Six equal pins form pivots of a pallet truck's lifting linkage.

- Each joins a fork-shaped pair of plates to a single member between them. The plates are 12 mm thick with reamed 20 mm holes, and measure 46 mm over their outer faces.
- The middle member is 20 mm thick and turns on the pin in a dry bush of 20 mm bore.
- Worst load: about 12 kN across the pin.
- The pin must not turn in the plates, or their holes would wear.
- It goes in from one side. Some of the pins can be reached from the other side only with long pliers.
- Indoor use; the pin needs light protection against rust.
- 1800 a year.

With 12 kN spread over the middle bush and carried by the plates' centres, the pin bends with about 12,000 x 6 = 72,000 N mm. On a 20 mm diameter that is 92 MPa, modest for heat-treated 42CrMo4.

A 26 mm head stops the pin on the entry side. Under it, a knurled seat 20.04 mm across and at most 8 mm long presses into the first 12 mm plate, and keeps the pin from turning. The rest is 19.96 mm, so it slides through the bush and the far plate.

A standard 20 mm circlip holds the other end. Its groove starts 0.7 mm beyond the 46 mm grip, so the ring goes on even if the plates come out slightly thick. Two millimetres of steel remain outside the groove.

Every surface is round about one axis, so the pin is turned and knurled from bar in one chucking. Five micrometres of zinc protect it and leave the running fit free.

CAD program (OpenSCAD, mm):

```openscad
// Link pin.

$fn = 96;

PIN_PLAY = 0.04;
PRESS = 0.04;
LUG_T = 12;
LUG_GAP = 22;
CLEVIS = LUG_GAP + 2 * LUG_T;

CLIP_PLAY = 0.7;
CLIP_EDGE = 2;
PIN_SEAT = 8;
d = 20;
grip = CLEVIS;
rim = 3;
edge = CLIP_EDGE;

r = (d - PIN_PLAY) / 2;
groove = 19;
width = 1.3;
seat = [[(d + PRESS) / 2, 0], [(d + PRESS) / 2, 1 - PIN_SEAT], [r, -PIN_SEAT]];
start = -grip - CLIP_PLAY;
end = start - width - edge;

// Revolves corners [radius, z] about z.
module turned(profile) {
    rotate_extrude() polygon(profile);
}

turned(concat(
    [[0, 3.5], [d / 2 + rim - 0.5, 3.5], [d / 2 + rim, 3], [d / 2 + rim, 0]],
    seat,
    [[r, start], [groove / 2, start], [groove / 2, start - width], [r, start - width],
     [r, end + 0.5], [r - 0.5, end], [0, end]]
));
```
